An absolute encoder reads the steering angle of a drive wheel module. It hangs under a 7.5 mm steel plate, and this part holds it there, on centre with a 38 mm hole in the plate, and shields its body from knocks.

Taking the plate's underside as zero: the encoder's mounting face is to sit at 2 mm below. Its body is 38 mm in diameter and 24 mm long, with a 20 mm pilot 3 mm high and three M3 threads on a 29 mm circle in that face. Its cable leaves downward on the axis. The shaft points up and carries a pinion whose 20 mm hub starts 4 mm above zero.

Screws into the plate must be reachable from above, and the plate can be drilled to suit. The load is only the encoder's weight and vibration. Make 400 a year.

A round cup suits the round encoder, and it can be turned complete from 6061-T6 bar with only the screw holes left to drill.

A 37.96 mm pilot, 2 mm high, centres the cup in the plate. The cup's floor runs from 2 below the plate's underside to 2 above it, so it is 4 mm thick. Its 20 mm bore centres the encoder. Three countersunk M3 screws hold the encoder from above; their heads end flush, so that nothing stands up beside the pinion's hub, which turns 2 mm higher and 1.1 mm further in.

Inside, the cup is 40 mm wide, 1 mm clear of the encoder all round. It is 28 mm deep on the outside, and the encoder ends at 26, so the rim protects it while the open bottom lets the cable out.

The outside is 60 mm. That gives a 10 mm wall, which takes four blind M4 threads, 10.5 mm deep, on a 50 mm circle.

The model, in FreeCAD:

```python
"""Encoder mount."""

from math import cos, radians, sin

import FreeCAD as App
import Part
from FreeCAD import Vector

PITCH = {2.5: 0.45, 3: 0.5, 4: 0.7, 5: 0.8, 6: 1, 8: 1.25, 10: 1.5}
TAP_DRILL = {2.5: 2.05, 3: 2.5, 4: 3.3, 5: 4.2, 6: 5, 8: 6.8, 10: 8.5}
CLEAR = {2.5: 2.9, 3: 3.4, 4: 4.5, 5: 5.5, 6: 6.6}  # ISO 273
SUNK_HEAD = 2.24  # ISO 10642, times d
RUN_OUT = 2.5  # pitches drilled beyond a blind thread
LEAD = 0.5  # lead-in chamfer
EDGE = 0.3  # broken edge
RUN = 0.04


def polar(r, angle):
    return (r * cos(radians(angle)), r * sin(radians(angle)))


def circle_of(d, angles):
    return [polar(d / 2, a) for a in angles]


def spaced(count, start=0):
    return [start + k * 360 / count for k in range(count)]


MOUNT_D, MOUNT_H, MOUNT_PILOT, MOUNT_ROOM_D, MOUNT_WALL = 60, 28, (38, 2), 40, 2
ENCODER_PILOT = (20, 3)
ENCODER_SCREWS = circle_of(29, spaced(3, 90))
MOUNT_SCREWS, MOUNT_THREAD = circle_of(50, spaced(4)), 10.5
ENCODER_MOUNT = (
    [(MOUNT_D, -MOUNT_H, LEAD), (MOUNT_D, 0, EDGE), (MOUNT_PILOT[0] - RUN, 0), (MOUNT_PILOT[0] - RUN, MOUNT_PILOT[1], LEAD)],
    [(MOUNT_ROOM_D, -MOUNT_H, LEAD), (MOUNT_ROOM_D, -MOUNT_WALL), (ENCODER_PILOT[0], -MOUNT_WALL, LEAD), (ENCODER_PILOT[0], MOUNT_PILOT[1], EDGE)])


def chamfered(points):
    """A closed half section in the XZ plane, with its chamfers cut."""
    flat = [Vector(p[0] / 2, 0, p[1]) for p in points]
    out = []
    for k, point in enumerate(points):
        near = (flat[k - 1], flat[(k + 1) % len(flat)])
        out += [flat[k] + (n - flat[k]).normalize() * point[2] for n in near] if len(point) > 2 else [flat[k]]
    return out


def half_section(outside, bore):
    points = chamfered([*outside, *bore[::-1]])
    return Part.Face(Part.makePolygon(points + points[:1]))


def on_top(shape, points, z):
    return [shape.translated(Vector(x, y, z)) for x, y in points]


def hole(d, depth):
    return Part.makeCylinder(d / 2, depth, Vector(0, 0, -depth))


def seat(d, depth, lead):
    """A bore with its lead-in."""
    cone = Part.makeCone(d / 2, d / 2 + lead, lead, Vector(0, 0, -lead))
    return hole(d, depth).fuse(cone).removeSplitter()


def blind_thread(m, depth):
    drilled = hole(TAP_DRILL[m], depth + RUN_OUT * PITCH[m])
    return hole(m, depth).fuse(drilled).removeSplitter()


def countersunk(m, depth):
    return seat(CLEAR[m], depth, (m * SUNK_HEAD - CLEAR[m]) / 2)


part = half_section(*ENCODER_MOUNT).revolve(Vector(0, 0, 0), Vector(0, 0, 1), 360)
part = part.cut(on_top(blind_thread(4, MOUNT_THREAD), MOUNT_SCREWS, 0))
part = part.cut(on_top(countersunk(3, MOUNT_PILOT[1] + MOUNT_WALL), ENCODER_SCREWS, MOUNT_PILOT[1]))

result = part.removeSplitter()
Part.show(result)
```
